Three fingers of a prosthetic hand end in this piece, which carries the rubber fingertip. A link bends it along with the rest of the finger.

Requirements, from the middle joint's axis, x toward the tip and z toward the back:
- It turns 90° toward the palm between cheeks 9.8 mm apart, on a 3 mm pin in a 4.34 × 9.5 mm bush. Room round the axis: 5.2 mm.
- When straight it stops on the cheeks' front face, a plane 4 mm from the axis that looks 30° above forward.
- A 1.5 mm link with a 5.4 mm eye pulls with up to 470 N at (1.8, -5), through a 3 × 8 mm pin fixed in the eye. The cheeks' slot leaves 3.3 mm round that pin.
- The rubber tip's mouth sits at (28, -1), tilted 15° toward the palm. Its cavity is 12.5 mm deep, about 10.5 × 8.5 mm at the mouth.
- Tip loads: 32 N against closing, 44 N sideways.
- 1200 a year.

The link's pin decides the rear end. It is fixed in the link, so it has to turn in this piece. I make the tongue 9.2 mm wide and slot it 2.1 mm for the link, which leaves two leaves of 3.55 mm. The 8 mm pin bears on 5.9 mm of them: 470 N / (3 × 5.9) is 27 MPa, bearable for PA12 as a short load. The bore is reamed to 3.03 mm. The link's eye lies between the leaves, so the pin can't walk out, and being shorter than the tongue is wide, it stays clear of the cheeks.

A round lobe of 3 mm radius carries that pin below the main eye and fits the room in the cheeks' slot. The eye itself takes the brass bush in a 4.3 mm seat.

I sinter the piece on its side, so that layers run round the bush, and lacquer it. The body is 14.2 mm wide. It ends in a tapered core that fills the rubber tip's cavity and gives the glue its area.

The model, in CadQuery:

```python
"""Outer segment. Index, middle and ring finger."""

from math import acos, atan2, cos, hypot, pi, radians, sin
import cadquery as cq

DIGITS = {
    "index": (26.5, 44, 39),
    "middle": (32, 44, 40),
    "ring": (26.5, 44, 39),
}
FINGER_TRAVEL = 90
NOSE, NOSE_TILT = 4, 30
TONGUE_WIDTH, TONGUE_RADIUS, TONGUE_LENGTH = 9.2, 4.9, 10
NECK_CORNER = 1
PLAY = 0.3
HEEL_EDGE = 0.3
LEAD_IN = 0.3
BUSH_SEAT = 4.3
CRANK = (5, 1.8, 0)  # the link's rear pin, ahead of and above the knuckle's axis
OUTER_CRANK = (cq.Location((0, 0, 0), (0, 0, 1), -FINGER_TRAVEL) * cq.Location(CRANK)).toTuple()[0][:2]
LINK = 1.5
LINK_EYE = 4.2
FRONT_PIN_BORE = 3.03
LOBE_RADIUS = 3  # round the link's pin in the outer segment
OUTER_SECTIONS = [(-7.1, 7.1, -7.6, 5.8, 3.8, 2.3), (-7.1, 7.1, -7.1, 6.1, 3.8, 2.3), (-6.6, 6.6, -5.6, 5.6, 3.2, 2.3)]
BELLY = 0.45  # a segment is thickest at this part of its length
TIP_LENGTH, TIP_DROP, TIP_BEND = 16, 1, 15
CORE_LENGTH = 12.5
CORE_ROWS = [(-1, -5.3, 5.3, -4.3, 4.3, 3, 2.3), (6, -4.8, 4.8, -3.9, 3.9, 2.7, 2.2), (CORE_LENGTH, -3, 3, -2.4, 2.4, 2.2, 2.1)]
HEEL_NORMAL = cq.Vector(cos(radians(NOSE_TILT)), 0, sin(radians(NOSE_TILT)))
HEEL = cq.Plane(origin=HEEL_NORMAL * NOSE, xDir=(0, 1, 0), normal=HEEL_NORMAL)  # a segment's rear face


def section_points(x, y0, y1, z0, z1, top, low, count=24):
    mid = (z0 + z1) / 2
    crest = (y0 + y1) / 2
    points = []
    for k in range(count):
        c, s = sin(2 * pi * k / count), -cos(2 * pi * k / count)
        n = top if s > 0 else low
        r = (abs(c) ** n + abs(s) ** n) ** (-1 / n)
        points.append(cq.Vector(x, crest + r * c * (y1 - crest if c > 0 else crest - y0), mid + r * s * (z1 - mid if s > 0 else mid - z0)))
    return points


def outline(*section):
    points = section_points(*section)
    edge = cq.Edge.makeSpline(points, periodic=True, parameters=list(range(len(points) + 1)))
    return cq.Wire.assembleEdges([edge])


def tongue():
    """The eye and its neck; the eye's flanks have a lead-in"""
    width, radius = TONGUE_WIDTH, TONGUE_RADIUS
    cx, cz = OUTER_CRANK
    toward = atan2(cz, cx)
    turn = acos((radius - LOBE_RADIUS) / hypot(cx, cz))

    def on_eye(angle):
        return (radius * cos(angle), radius * sin(angle))

    def on_lobe(angle):
        return (cx + LOBE_RADIUS * cos(angle), cz + LOBE_RADIUS * sin(angle))

    left, right = toward + turn, toward - turn
    eye = (
        cq.Workplane("XZ", origin=(0, width / 2, 0))
        .moveTo(0, radius)
        .lineTo(TONGUE_LENGTH, radius)
        .lineTo(TONGUE_LENGTH, 0)
        .lineTo(radius, 0)
        .threePointArc(on_eye(left / 2), on_eye(left))
        .lineTo(*on_lobe(left))
        .threePointArc(on_lobe(toward), on_lobe(right))
        .lineTo(*on_eye(right))
        .threePointArc((-radius, 0), (0, radius))
        .close()
        .extrude(width)
        .faces("|Y")
        .edges()
        .chamfer(LEAD_IN)
    )
    neck = (
        cq.Workplane("YZ")
        .polyline([
            (-width / 2, 0),
            (-width / 2, NECK_CORNER - radius),
            (NECK_CORNER - width / 2, -radius),
            (width / 2 - NECK_CORNER, -radius),
            (width / 2, NECK_CORNER - radius),
            (width / 2, 0),
        ])
        .close()
        .extrude(TONGUE_LENGTH)
    )
    return eye.union(neck)


def with_tongue(body):
    """Adds an outer segment's tongue, with the slot for the link, the bush's seat and the link pin's bore"""
    slot = (
        cq.Workplane("XY")
        .box(2 * TONGUE_LENGTH, LINK + 2 * PLAY, TONGUE_LENGTH)
        .edges(">X and >Z")
        .fillet(LINK_EYE)
        .translate((OUTER_CRANK[0] + LINK_EYE - TONGUE_LENGTH, 0, -TONGUE_LENGTH / 2))
    )
    # A middle joint's bush and pins go in from the little finger's side.
    return (
        body.union(tongue())
        .cut(slot)
        .copyWorkplane(cq.Workplane("XZ", origin=(0, -TONGUE_WIDTH / 2, 0)))
        .pushPoints([(0, 0)])
        .cskHole(BUSH_SEAT, BUSH_SEAT + 2 * LEAD_IN, 90)
        .pushPoints([OUTER_CRANK])
        .cskHole(FRONT_PIN_BORE, FRONT_PIN_BORE + 2 * LEAD_IN, 90)
    )


digit = "index"

length = DIGITS[digit][1]
rear, belly, front = OUTER_SECTIONS
tip_seat = cq.Location((length - TIP_LENGTH, 0, -TIP_DROP), (0, 1, 0), TIP_BEND)

shell = cq.Solid.makeLoft([
    outline(-1, *rear),
    outline(BELLY * (length - TIP_LENGTH), *belly),
    outline(0, *front).moved(tip_seat),
])
core = cq.Solid.makeLoft([outline(*row) for row in CORE_ROWS]).moved(tip_seat)
body = (
    cq.Workplane(obj=shell)
    .cut(cq.Workplane(HEEL).rect(40, 40).extrude(-20))
    .faces("<X")
    .edges()
    .fillet(HEEL_EDGE)
    .union(cq.Workplane(obj=core))
)

result = with_tongue(body)
```
